Each of the two belt motors in a wheelchair drive unit needs a body, twenty a year, that hangs on the inboard face of an 8 mm frame plate; distances run inboard from that face. The plate has a 36 mm hole and four M4 screws on a 62 mm circle; the stator, 70 mm in diameter and 18 long with windings 66 mm across standing out 5 mm at each end, begins at 15, the front bearing, 28 mm outside, reaches from 3 inboard to 5 outboard, and an end cap meets the body at 46 with four M3 screws on a 76 mm circle and a 70.02 mm spigot. A cable in a 10 mm sleeve leaves sideways at 38.5, the belt loads the bearing with about 320 N, the motor peaks at 2.5 N m, and a floor plate lies 47 mm from the axis.

The rotor runs close inside the stator, so the stator's seat and the bearing's seat must share one axis. I turn the body from 6061 bar and bore both seats in one chucking. Aluminium also carries the stator's heat to the frame plate.

The stator is bonded into a 70.05 mm bore against a shoulder at 15 mm. At 2.5 N m the bond sees only about 0.02 MPa. Ahead of the shoulder the bore is 68 mm, which clears the windings. The bearing is pressed into a 27.99 mm seat behind a lip, inside a nose of 35.97 mm that centres the motor in the frame plate. The front wall is 8 mm thick, enough for the M4 threads.

The last 15 mm are 82 mm in diameter, because the M3 threads need a wall of about 6 mm. Ahead of that I turn the outside down to 76 mm, which saves about 60 g. The body is anodised with its seats masked.

CAD program (CadQuery, mm):

```python
"""Motor housing. z = 0 is the frame plate's inboard face and z points outboard, so distances inboard are negative."""

import math
import cadquery as cq

PITCH = {3: 0.5, 4: 0.7, 5: 0.8, 6: 1, 8: 1.25}  # metric coarse threads
SLIP = 0.03  # comes off a spigot or shaft that slides into its bore
LEAD = 0.5  # lead-in chamfers


def circle_of(count, diameter, start=0, centre=(0, 0)):
    """Points evenly spaced on a pitch circle."""
    angles = [math.radians(start + 360 * k / count) for k in range(count)]
    return [(centre[0] + diameter / 2 * math.cos(a), centre[1] + diameter / 2 * math.sin(a)) for a in angles]


BEARINGS = {"6002": (15, 32, 9), "6901": (12, 24, 6), "6001": (12, 28, 8), "6900": (10, 22, 6)}
FLOATING = ("6901", "6900")  # their outer rings slide in H7 seats; the others are pressed into M7 seats
BORE = {name: outside + (0.01 if name in FLOATING else -0.01) for name, (_, outside, _) in BEARINGS.items()}
STATOR_D = 70
MOTOR_D, MOTOR_L, MOTOR_WALL, PILOT_D, PILOT_L = 82, 46, 8, 36, 7
MOTOR_WAIST_D, MOTOR_WAIST_L = 76, 31
STACK_AT = -15
FRONT_BEARING_AT = -3
MOTOR_CIRCLE, CASE_TURN = 62, 45  # the case is turned from the belt's line, so that its lead leaves forward and upward
MOTOR_SCREWS = circle_of(4, MOTOR_CIRCLE, CASE_TURN)
END_SCREWS = circle_of(4, 76, 45)
END_THREAD = 8
LEAD_HOLE_AT = -38.5
LEAD_HOLE_D = 10
STATOR_SEAT = STATOR_D + 0.05  # the stator is bonded in
FRONT_LIP_AT = FRONT_BEARING_AT + BEARINGS["6001"][2]
MOTOR_HOUSING_SECTION = [(STATOR_SEAT / 2, -MOTOR_L, LEAD), (MOTOR_D / 2, -MOTOR_L, LEAD), (MOTOR_D / 2, -MOTOR_WAIST_L, LEAD), (MOTOR_WAIST_D / 2, -MOTOR_WAIST_L),
                         (MOTOR_WAIST_D / 2, 0, LEAD), ((PILOT_D - SLIP) / 2, 0),
                         ((PILOT_D - SLIP) / 2, PILOT_L, LEAD), (12, PILOT_L, 0.3), (12, FRONT_LIP_AT), (BORE["6001"] / 2, FRONT_LIP_AT),
                         (BORE["6001"] / 2, -MOTOR_WALL, LEAD), (STATOR_D / 2 - 1, -MOTOR_WALL), (STATOR_D / 2 - 1, STACK_AT), (STATOR_SEAT / 2, STACK_AT)]


def chamfered(corners):
    """The points of a half section, with its chamfers cut."""
    points = []
    for before, here, after in zip(corners[-1:] + corners, corners, corners[1:] + corners[:1]):
        if len(here) == 2:
            points.append(here)
            continue
        for other in (before, after):
            share = here[2] / math.dist(here[:2], other[:2])
            points.append(tuple(a + (b - a) * share for a, b in zip(here[:2], other)))
    return points


def turned(points):
    """A half section revolved about the z axis."""
    return cq.Workplane("XZ").polyline(points).close().revolve(360, (0, 0), (0, 1))


def tap_drill(size):
    return round(size - PITCH[size] + 0.001, 1)


def drill_point(diameter):
    return diameter / 2 / math.tan(math.radians(59))


def blind_thread(size, depth):
    """The space of a tapped hole that runs up from the origin, drilled three pitches deeper than its thread."""
    core, deep = tap_drill(size), depth + 3 * PITCH[size]
    return turned([(0, 0), (size / 2, 0), (size / 2, depth), (core / 2, depth), (core / 2, deep), (0, deep + drill_point(core))])


motor_holes = cq.Workplane("XY").pushPoints(MOTOR_SCREWS).circle(2).extrude(-MOTOR_WALL)  # M4
end_thread = blind_thread(3, END_THREAD).val()
end_holes = (
    cq.Workplane("XY", origin=(0, 0, -MOTOR_L))
    .pushPoints(END_SCREWS)
    .eachpoint(lambda place: end_thread.moved(place), True)
)
lead_hole = cq.Workplane("YZ", origin=(0, 0, LEAD_HOLE_AT)).circle(LEAD_HOLE_D / 2).extrude(MOTOR_D)

result = turned(chamfered(MOTOR_HOUSING_SECTION)).cut(motor_holes).cut(end_holes).cut(lead_hole)
```
